- The tread of a barrel-shaped roller, eight of which make up the rim of an omnidirectional wheel.
- The wheel must roll as if it were a plain one of 152.5 mm radius. The roller's axis passes 119.5 mm from the wheel's axle and is slanted 45 degrees to it.
- The tread sits on a steel core, 32 mm across and 160 mm long. The core has four grooves, 6 mm wide and 1.5 mm deep, 12 and 36 mm to each side of its middle.
- Load: up to 8.8 kN on one roller, at walking pace or less.
- Floor: concrete with oil and brake dust.
- Number: 960 a year.

The wheel's geometry gives the profile. At the middle the roller's radius is 152.5 - 119.5 = 33 mm, so the crown is 66 mm across. Toward the ends its slanted axis moves away from the wheel's axle, so the barrel must taper. At 80 mm from the middle it comes to about 42.4 mm. One arc through these three points makes the barrel.

That leaves 17 mm of tread at the crown and 5.2 mm at the ends. I choose a hard polyurethane rubber, which stands oil and wear. At 8.8 kN I estimate about 14% squeeze at the crown and a mean pressure of 7 MPa, still to be tested.

It is poured hot round the primed core and cured there. It fills the four grooves, which key it against sliding along the core. The mould parts at the widest circle, so both halves draw off freely. The end edges are rounded by 2 mm.

CAD program (FreeCAD, mm):

```python
"""Roller tyre. 17 thick at the crown."""

import FreeCAD as App
import Part
from FreeCAD import Vector

ROLLER_D, ROLLER_END_D, ROLLER_L = 66, 42.4, 160  # neighbours overlap on the floor, and share the load as they hand it over
CORE_D = 32
CORE_GROOVES, CORE_GROOVE_W, CORE_GROOVE_DEEP = (-36, -12, 12, 36), 6, 1.5  # they key the tread


def rod(d, z0, z1):
    return Part.makeCylinder(d / 2, z1 - z0, Vector(0, 0, z0))


def rims(shape, d):
    return [e for e in shape.Edges if isinstance(e.Curve, Part.Circle) and abs(2 * e.Curve.Radius - d) < 1e-3]


def tube(d, wall, length):
    return rod(d, 0, length).cut(rod(d - 2 * wall, 0, length))


def core_outside():
    bar = rod(CORE_D, -ROLLER_L / 2, ROLLER_L / 2)
    groove = tube(CORE_D + 2, CORE_GROOVE_DEEP + 1, CORE_GROOVE_W)
    for z in CORE_GROOVES:
        bar = bar.cut(groove.translated(Vector(0, 0, z - CORE_GROOVE_W / 2)))
    return bar


end = ROLLER_L / 2
bottom = Vector(ROLLER_END_D / 2, 0, -end)
top = Vector(ROLLER_END_D / 2, 0, end)
crown = Part.Arc(bottom, Vector(ROLLER_D / 2, 0, 0), top).toShape()
sides = Part.makePolygon([top, Vector(0, 0, end), Vector(0, 0, -end), bottom])
profile = Part.Face(Part.Wire([crown] + sides.Edges))

tyre = profile.revolve(Vector(0, 0, 0), Vector(0, 0, 1), 360)
tyre = tyre.makeFillet(2, rims(tyre, ROLLER_END_D))
tyre = tyre.cut(core_outside())

result = tyre
Part.show(result)
```
